- Running surface for the lip seal where a robot's forearm turns in its elbow.
- Sits on an aluminium neck: seat 102.08 mm across and 47 mm long, ending at a shoulder 105 mm across. Datum: that shoulder, measured back toward the elbow.
- Seal: 110 x 130 x 8 mm, lip at 9 mm. It arrives from the forearm's side, over the 105 mm neck, already in its housing.
- The housing's bore around the track is 113 mm.
- Up to 80 rpm, turning back and forth.
- Coolant and fine chips outside the lip, 10 to 40 °C.
- 400 a year; must last five years of two shifts.

A lip with chips under it soon cuts into aluminium, so the neck gets a separate hard ring. Coolant reaches it, which rules out plain steel. Stainless 420 can be hardened to 50 HRC, and the outside is then ground to 110 mm.

The bore is 102 mm, so the ring is pressed on with 0.08 mm. Aluminium shrinks more than steel in the cold, but 10 K costs only about 0.013 mm of that grip. The wall is 4 mm.

The ring is 18 mm wide. The 12 mm farthest from the shoulder are cylindrical, and the lip runs 3 mm inside their edge. The last 6 mm, against the shoulder, fall at 20° to 105.6 mm. The lip passes clear over the neck and that end, first touches on the cone, and opens without catching.

The model, in FreeCAD:

```python
"""Seal track. z = 0 is the end farthest from the neck's shoulder; z runs toward the shoulder, where the cone ends at z = 18."""

import math
import FreeCAD as App
import Part
from FreeCAD import Vector

LEAD = 0.5
SEAL_LEAD = 20  # degrees of the cone over which a lip goes onto its track; the track is hardened and plunge ground
NECK_SEAL = (110, 130, 8)
TRACK_BORE = 102
TRACK_WIDTH = 18
TRACK_CONE = 6


def lean(length, angle):
    return abs(length) * math.tan(math.radians(angle))


def half_section(points):
    """The face (radius, z) that is revolved into a round piece."""
    corners = [Vector(r, 0, z) for r, z in points]
    return Part.Face(Part.makePolygon(corners + corners[:1]))


def chamfered(points, corners, size=LEAD):
    """The section with a chamfer at each of the corners named by number."""
    out = []
    for k, p in enumerate(points):
        if k not in corners:
            out.append(p)
            continue
        for q in (points[k - 1], points[(k + 1) % len(points)]):
            dr, dz = q[0] - p[0], q[1] - p[1]
            step = size / math.hypot(dr, dz)
            out.append((p[0] + dr * step, p[1] + dz * step))
    return out


def turned(points):
    return half_section(points).revolve(Vector(0, 0, 0), Vector(0, 0, 1), 360)


TRACK_SECTION = chamfered([
    (TRACK_BORE / 2, 0),
    (NECK_SEAL[0] / 2, 0),
    (NECK_SEAL[0] / 2, TRACK_WIDTH - TRACK_CONE),
    (NECK_SEAL[0] / 2 - lean(TRACK_CONE, SEAL_LEAD), TRACK_WIDTH),
    (TRACK_BORE / 2, TRACK_WIDTH),
], (0, 1, 4))

result = turned(TRACK_SECTION)
Part.show(result)
```
